Lower half of a desk planter's body, 50,000 a year, splashed at times. From the pot's axis (y back) and the table, the upper half meets it at z 41.5 on a rounded square 50 mm to each side, 56 forward and 58 back, and lands 100 N through four 4.6 mm bosses with 1.8 mm pilots at (±28.5, ±28, 68); a tank lid is screwed down at z 26.5, at (±31.5, −41) and (±37, 32), and a 12 mm overflow pipe with a 1.5 mm O-ring ends at (−31, 10, 2). A board at z 13, screwed at (±15, 38), carries a USB-C socket (x −9, 20 N) and stops an 8.4×4.2 mm button (x 9, 30 N), both at z 15.6; 20×11 mm touch foils sit inside both flanks at z 34.5, an 18×17 mm air-sensor frame, 2 mm thick with a 10 mm splash mesh inside it and a 21×17 mm board on it, inside the right one at z 17.5, and a rubber ring underneath.

The skin, four deep supports and many small seats have to come in one piece, so this is an ABS moulding with 2.5 mm walls. Slides form the rear panel and the vent.

Hollow towers rise to the bosses. Each has a 1.6 mm seat for a screw driven from below, so an 8 mm screw has 6.4 mm left for the boss. A tapered socket on top centres the boss, and the socket's floor takes the load. A 2 mm lip, set in 1.35 mm, laps the seam.

Round the overflow pipe stands a socket of 14.4 mm bore, which squeezes the O-ring by a fifth. Four drain holes let stray water out. They are 5 mm wide, because surface tension can hold water back in a small hole: at 2 mm it would be 4 × 0.072 N/m / (9,810 N/m³ × 0.002 m) = 15 mm of water, up to about z 16, and the board lies at z 13. At 5 mm it is 6 mm at most, up to about z 7.

The rear panel is recessed. A 2.4 mm sleeve guides the button and sends water round it, and a 13 × 7 mm recess clears the plug's body. Flat lands inside the flanks take the foils and the sensor frame, because adhesive needs a flat base. Seven 1.6 mm holes let air through to the sensor. Two ribs place the sensor's board, which lies 2 to 3 mm off its land. At their tops they reach 3.7 mm off the land: at 1.8 mm they would miss the board by 0.2 mm, and as the flank leans in below, the extra reach lets them hold about 6 mm of its edge.

The part in build123d (millimetres):

```python
"""Lower shell."""

import math
from functools import cache
from build123d import *

SEAM_Z = 41.5
RIM_Z = 93.5
BASE_Z = 1
HALF_WIDTH = 50
FRONT = 56
TAIL = 58
HEAD = (
    (SEAM_Z, HALF_WIDTH, FRONT, 47.5, 3.2, 3.7),  # the back of the head
    (56, 49.7, 55.5, 47.2, 3.2, 3.7),
    (75, 47.5, 48, 47, 3.2, 3.7),
    (88, 43, 40.5, 41, 2.9, 3),
    (RIM_Z, 31.5, 31.5, 31.5, 2, 2),
)
BOWL = (
    (SEAM_Z, HALF_WIDTH, FRONT, TAIL, 3.2, 3.2),
    (25, 49.6, 55.6, 57.6, 3.2, 3.2),
    (8, 44, 51.5, 54, 3.2, 3.2),
    (2, 42.5, 47, 49, 3, 3),
    (BASE_Z, 33, 39, 41, 3, 3),
)
BAND = tuple((z, half, front, front + TAIL - FRONT, full, full) for z, half, front, _, full, _ in HEAD)
WALL = 2.5
SEAM_GAP = 0.3
LIP_TOP = SEAM_Z + 2
LIP_INSET = 1.35
PLAY = 0.15  # between moulded pieces
DRAFT = 0.6  # on ribs and bosses
FLOOR_Z = BASE_Z + WALL
SCREW_L = 8
PILOT_D = 1.8
CLEAR_D = 2.5
BOSS_D = 4.6
SEAT_T = 1.6  # under a screw's head
LEAD_IN = 0.3
TIP_ROOM = 0.7  # under a screw's tip
TOWER_X = 28.5
TOWER_Y = 28
TOWERS = [(x, y) for y in (-TOWER_Y, TOWER_Y) for x in (-TOWER_X, TOWER_X)]
TOWER_D = 7.7  # at the top
TOWER_BORE = 5.3  # at the screw's head
TOWER_TOP = 68
TOWER_DRAFT = 0.55
SOCKET_H = 2
RIB_T = 1.2
TANK_TOP = 26.5
OVERFLOW = (-31, 10)  # a standpipe that runs out under the base, and lets the air out
OVERFLOW_SOCKET_TOP = 7.5  # the socket stands on the lower shell's floor; its diameters are NECK_BORE and NECK_D
OVERFLOW_GROOVE_Z = (4.5, 6.6)  # an O-ring keeps water that backs up under the base out of the case
LID_FRONT_SCREWS = [(x, -41) for x in (-31.5, 31.5)]  # they hold the display's carrier too
LID_BACK_SCREWS = [(x, 32) for x in (-37, 37)]
LID_PILOT_L = 10
SPOUT_D = 12  # takes an O-ring 12 x 1.5
NECK_MOUTH = (0.4, 1.2)  # width and depth of the lead-in for the O-ring
ORING_CORD = 1.5
NECK_BORE = SPOUT_D + 1.6 * ORING_CORD
NECK_D = 17
FOOT = (32, 38, 40, 3)  # half width, front, back, fullness
FOOT_W = 15
FOOT_T = 1.5
DRAINS = [(x, y) for y in (-41, 43) for x in (-6, 6)]
DRAIN_D = 5  # in a smaller hole, surface tension could hold water up to the rear board
VENT_Z = 17.5  # low on the flank, away from the warm boards
VENT_D = 1.6
VENT_PITCH = 2.7
VENT_GASKET = (18, 17, 2)  # shuts the climate chip and the microphone in with the vent
PANEL_Y = 51.8
PANEL_T = 1.5
PANEL_W = 34
PANEL_TOP = 19.6
PANEL_SILL = 12  # its back is flat down to here
PORT_X = 9  # the socket is this far to the left, the button to the right
USB_SHELL = (8.94, 3.26, 6.8)  # USB Type-C receptacle
USB_RECESS = (13, 7, 0.4)  # USB Type-C: room for the plug's body, which stops 0.45 from the mouth
USB_SEAL = (1, 1)  # thickness and length of the ring on the socket's nose
USB_PLAY = 0.75 * USB_SEAL[0]  # the opening squeezes the ring by a quarter
BUTTON = (8.4, 4.2)
BUTTON_SLEEVE = (1.1, 2.4)  # wall and length: it guides the button, and water that runs down the panel goes round it
BUTTON_PLAY = 0.15
BOARD_T = 1
REAR_SIZE = (50, 15.6)
REAR = Plane((0, PANEL_Y - PANEL_T - 0.2 - REAR_SIZE[1] / 2, 13))
REAR_HOLES = [(x, -4.3) for x in (-15, 15)]
PORT_Z = REAR.origin.Z + BOARD_T + USB_SHELL[1] / 2
CLIMATE_STRIP = 3  # for the lead, in front of the gasket
CLIMATE_PLAY = 0.3  # at each side of the sensor's board, between the two ribs that place it
TOUCH_FOIL = (20, 11)
CHEEK_Z = 34.5
LAND_DEPTH = 0.2
UP = (Align.CENTER, Align.CENTER, Align.MIN)
DOWN = (Align.CENTER, Align.CENTER, Align.MAX)


def tan(degrees):
    return math.tan(math.radians(degrees))


def on_profile(rows, t):
    """The row at t, from 0 at the seam to 1 at the far end, on the Bezier curve that the rows control."""
    last = len(rows) - 1
    weights = [math.comb(last, k) * (1 - t) ** (last - k) * t**k for k in range(last + 1)]
    return [sum(w * size for w, size in zip(weights, column)) for column in zip(*rows)]


def under_skin(rows, column, t, inset):
    """Height and reach of the point that lies inset under the flank (1), front (2) or back (3) at t."""
    here, ahead = on_profile(rows, t), on_profile(rows, t + 1e-5)
    rise, run = ahead[0] - here[0], ahead[column] - here[column]
    step = inset / math.hypot(rise, run)
    return here[0] + step * run * math.copysign(1, rise), here[column] - step * abs(rise)


def t_at(rows, column, z, inset):
    low, high = -0.2, 1.15
    for _ in range(40):
        t = (low + high) / 2
        short = (under_skin(rows, column, t, inset)[0] - z) * (rows[-1][0] - rows[0][0]) < 0
        low, high = (t, high) if short else (low, t)
    return t


def sizes_at(rows, z, inset=0):
    """Half width, front, back and both fullnesses of the level section at z."""
    ts = [t_at(rows, column, z, inset) for column in (1, 2, 3)]
    reaches = [under_skin(rows, column, t, inset)[1] for column, t in zip((1, 2, 3), ts)]
    return (*reaches, *on_profile(rows, ts[0])[4:])


def squircle(half, front, back, full, full_back=None):
    """A closed curve between an ellipse (fullness 2) and a rectangle."""
    count, points = 48, []
    for k in range(count):
        angle = math.pi / 2 + 2 * math.pi * k / count
        c, s = math.cos(angle), math.sin(angle)
        power = (full_back or full) if s > 0 else full
        reach = (abs(c) ** power + abs(s) ** power) ** (-1 / power)
        points.append(Vector(half * reach * c, (back if s > 0 else front) * reach * s))
    return Face(Wire([Edge.make_spline(points, periodic=True, parameters=list(range(count + 1)))]))


def section(rows, z, inset=0):
    return Pos(0, 0, z) * squircle(*sizes_at(rows, z, inset))


@cache
def skin(rows, start, end, inset=0, count=15):
    """The solid inside the skin, or inset under it, between two heights."""
    first, last = (t_at(rows, 1, z, inset) for z in (start, end))
    levels = [under_skin(rows, 1, first + (last - first) * k / (count - 1), inset)[0] for k in range(count)]
    return Solid.make_loft([section(rows, z, inset).outer_wire() for z in sorted(levels)])


def land(rows, column, outward, z, height):
    """The plane of a flat land on the inside of the wall; its z points into the robot."""
    low, high = (Vector(*outward) * (sizes_at(rows, level, WALL)[column - 1] - LAND_DEPTH) + Vector(0, 0, level) for level in (z - height / 2, z + height / 2))
    across = Vector(*outward).cross(Vector(0, 0, 1))
    return Plane((low + high) / 2, x_dir=across, z_dir=across.cross(high - low))


TOUCH_LANDS = [land(BOWL, 1, (side, 0, 0), CHEEK_Z, TOUCH_FOIL[1]) for side in (-1, 1)]
VENT_LAND = land(BOWL, 1, (1, 0, 0), VENT_Z, VENT_GASKET[1])
CLIMATE = Plane(VENT_LAND.offset(VENT_GASKET[2] + BOARD_T).origin, x_dir=(0, 1, 0), z_dir=-VENT_LAND.z_dir)


def taper(d, h, angle=DRAFT):
    """A round pin, d across at z = 0, that grows by its draft up to h (down, if h is negative)."""
    far = d / 2 + abs(h) * tan(angle)
    return Solid.make_cone(d / 2, far, abs(h), Plane((0, 0, 0), z_dir=(0, 0, h)))


def pilot(depth):
    """The cored hole for a thread-forming screw, with its lead-in, from z = 0 down."""
    with BuildPart() as hole:
        add(taper(PILOT_D, -depth, -DRAFT))
        Cone(PILOT_D / 2, PILOT_D / 2 + LEAD_IN, LEAD_IN, align=DOWN)
    return hole.part


def oring_seat(floor, top):
    """The bore that an O-ring lies in, with its lead-in, between two heights."""
    width, depth = NECK_MOUTH
    with BuildPart() as bore:
        with Locations((0, 0, floor)):
            add(taper(NECK_BORE - 0.02, top - floor))
        with Locations((0, 0, top)):
            Cone(NECK_BORE / 2, NECK_BORE / 2 + width, depth, align=DOWN)
    return bore.part


def foot_ring(play=0):
    half, front, back, full = FOOT
    outer, inner = (squircle(half - by, front - by, back - by, full) for by in (-play, FOOT_W + play))
    return outer - inner


REAR_PANEL = Plane((0, PANEL_Y, 0), x_dir=(-1, 0, 0), z_dir=(0, 1, 0))


@cache
def lip_and_towers():
    """What stands over the seam on the lower shell, as a solid: the lip, and stock for each tower."""
    with BuildPart() as body:
        loft([section(BAND, z, LIP_INSET) for z in (SEAM_Z - 1, LIP_TOP)], ruled=True)
        with Locations(*[(x, y, SEAM_Z) for x, y in TOWERS]):
            Cylinder(TOWER_D / 2 + 1, TOWER_TOP + SOCKET_H + 1 - SEAM_Z, align=UP)
    return body.part


@cache
def lower_outside():
    """The lower shell as a solid block: skin, lip, and all that is sunk into it from outside."""
    wall, length = BUTTON_SLEEVE
    hole = [size + 2 * BUTTON_PLAY for size in BUTTON]
    with BuildPart() as body:
        add(skin(BOWL, SEAM_Z - SEAM_GAP / 2, BASE_Z))
        add(lip_and_towers())
        extrude(foot_ring(0.2), FOOT_T, dir=(0, 0, 1), mode=Mode.SUBTRACT)
        with Locations(*[(x, y, TOWER_TOP - SEAT_T) for x, y in TOWERS]):
            add(taper(TOWER_BORE, SEAT_T - TOWER_TOP, TOWER_DRAFT), mode=Mode.SUBTRACT)
            Cylinder(CLEAR_D / 2, SEAT_T + 1, align=UP, mode=Mode.SUBTRACT)
        with Locations(*DRAINS):
            Cylinder(DRAIN_D / 2, FLOOR_Z + 3, align=UP, mode=Mode.SUBTRACT)
        with Locations((*OVERFLOW, OVERFLOW_GROOVE_Z[0])):
            add(taper(SPOUT_D + 2 * PLAY, -OVERFLOW_GROOVE_Z[0]), mode=Mode.SUBTRACT)
        with BuildSketch(REAR_PANEL):
            RectangleRounded(PANEL_W, 2 * PANEL_TOP, 3.5)
        extrude(amount=10, taper=-3, mode=Mode.SUBTRACT)
        with BuildSketch(REAR_PANEL.offset(length)):  # the button's sleeve hangs from the brow
            with Locations((-PORT_X, PORT_Z - hole[1] / 2 - wall)):
                RectangleRounded(hole[0] + 2 * wall, 3 * hole[1], hole[1] / 2 + wall, align=(Align.CENTER, Align.MIN))
        sleeve = extrude(amount=-length - PANEL_T, taper=-2, mode=Mode.PRIVATE)
        add(split(sleeve, bisect_by=Plane.XY.offset(PANEL_TOP + 1), keep=Keep.BOTTOM, mode=Mode.PRIVATE))
        with BuildSketch(REAR_PANEL):
            with Locations((PORT_X, PORT_Z)):
                RectangleRounded(*USB_RECESS[:2], 1.5)
        extrude(amount=-USB_RECESS[2], taper=3, mode=Mode.SUBTRACT)
        with BuildSketch(REAR_PANEL):
            with Locations((PORT_X, PORT_Z)):
                SlotOverall(USB_SHELL[0] + 2 * USB_PLAY, USB_SHELL[1] + 2 * USB_PLAY)
        extrude(amount=-PANEL_T - 0.4, mode=Mode.SUBTRACT)
        with BuildSketch(REAR_PANEL.offset(-PANEL_T - 0.4)):
            with Locations((-PORT_X, PORT_Z)):
                SlotOverall(*hole)
        extrude(amount=10, taper=-DRAFT, mode=Mode.SUBTRACT)
        with BuildSketch(Plane((VENT_LAND.origin.X - 2, 0, VENT_Z), x_dir=(0, 1, 0), z_dir=(1, 0, 0))):
            Circle(VENT_D / 2)
            with PolarLocations(VENT_PITCH, 6):
                Circle(VENT_D / 2)
        extrude(amount=WALL + 5, taper=-DRAFT, mode=Mode.SUBTRACT)
    return body.part


@cache
def lower_inside():
    """The hollow of the lower shell, round its towers, bosses, lands and the rear panel."""
    panel_back, panel_w = PANEL_Y - PANEL_T, PANEL_W + 2 * PANEL_T + 1
    with BuildPart() as hollow:
        add(skin(BOWL, LIP_TOP + 0.5, FLOOR_Z, WALL))
        with Locations(VENT_LAND, *TOUCH_LANDS):
            Box(60, 50, 5, align=DOWN, mode=Mode.SUBTRACT)
        with Locations(*[(x, y, SEAM_Z - 1) for x, y in TOWERS]):
            Cylinder(TOWER_D / 2 + 2, TOWER_TOP + SOCKET_H + 3 - SEAM_Z, align=UP)
        with Locations(*[(x, y, TOWER_TOP + SOCKET_H) for x, y in TOWERS]):
            add(taper(TOWER_D, -TOWER_TOP - SOCKET_H, TOWER_DRAFT), mode=Mode.SUBTRACT)
        with Locations(*[(x, y, TOWER_TOP) for x, y in TOWERS]):
            add(taper(BOSS_D + 2 * PLAY, SOCKET_H + 0.5, 12))
        with Locations(*[(x, y, TANK_TOP) for x, y in LID_FRONT_SCREWS + LID_BACK_SCREWS]):
            add(taper(BOSS_D, -TANK_TOP), mode=Mode.SUBTRACT)
            add(pilot(LID_PILOT_L))
        with Locations((*OVERFLOW, OVERFLOW_SOCKET_TOP)):
            add(taper(NECK_D, -OVERFLOW_SOCKET_TOP), mode=Mode.SUBTRACT)
        add(Pos(*OVERFLOW) * oring_seat(OVERFLOW_GROOVE_Z[0], OVERFLOW_SOCKET_TOP))
        with BuildSketch(Plane.XY.offset(PANEL_SILL)):  # room for the rear board's corner and the button's flange
            with Locations((0, panel_back - 2.5)):
                Rectangle(PANEL_W + 2, 5)
        extrude(amount=PORT_Z - PANEL_SILL + 2, taper=-2 * DRAFT)
        with BuildSketch(Plane.XY.offset(PORT_Z)) as panel:
            with Locations((0, panel_back + 5)):
                Rectangle(panel_w, 10)
        extrude(panel.sketch, PANEL_TOP + PANEL_T + 0.2 - PORT_Z, taper=DRAFT, mode=Mode.SUBTRACT)
        extrude(panel.sketch, -PORT_Z, taper=-DRAFT, mode=Mode.SUBTRACT)
        with Locations(*[REAR.from_local_coords((x, y, 0)) for x, y in REAR_HOLES]):
            add(taper(BOSS_D, -REAR.origin.Z), mode=Mode.SUBTRACT)
            add(pilot(SCREW_L - BOARD_T + TIP_ROOM))
        with BuildSketch(REAR):  # a rib under the board, between socket and switch
            with Locations((0, REAR_SIZE[1] / 2 - 1)):
                Rectangle(RIB_T, 12)
        extrude(amount=-REAR.origin.Z, taper=-DRAFT, mode=Mode.SUBTRACT)
        with BuildSketch(Plane.XY.offset(VENT_Z)):  # two ribs place the sensor's board; their tops reach 0.7 past it, as the flank leans in below
            reach = VENT_GASKET[0] / 2 + CLIMATE_PLAY + RIB_T / 2
            with Locations(*[(CLIMATE.origin.X + 1.5, y) for y in (-reach - CLIMATE_STRIP, reach)]):
                Rectangle(5, RIB_T)
        extrude(amount=-VENT_Z, taper=-DRAFT, mode=Mode.SUBTRACT)
    return hollow.part


with BuildPart() as shell:
    add(lower_outside())
    add(lower_inside(), mode=Mode.SUBTRACT)

result = shell.part
```
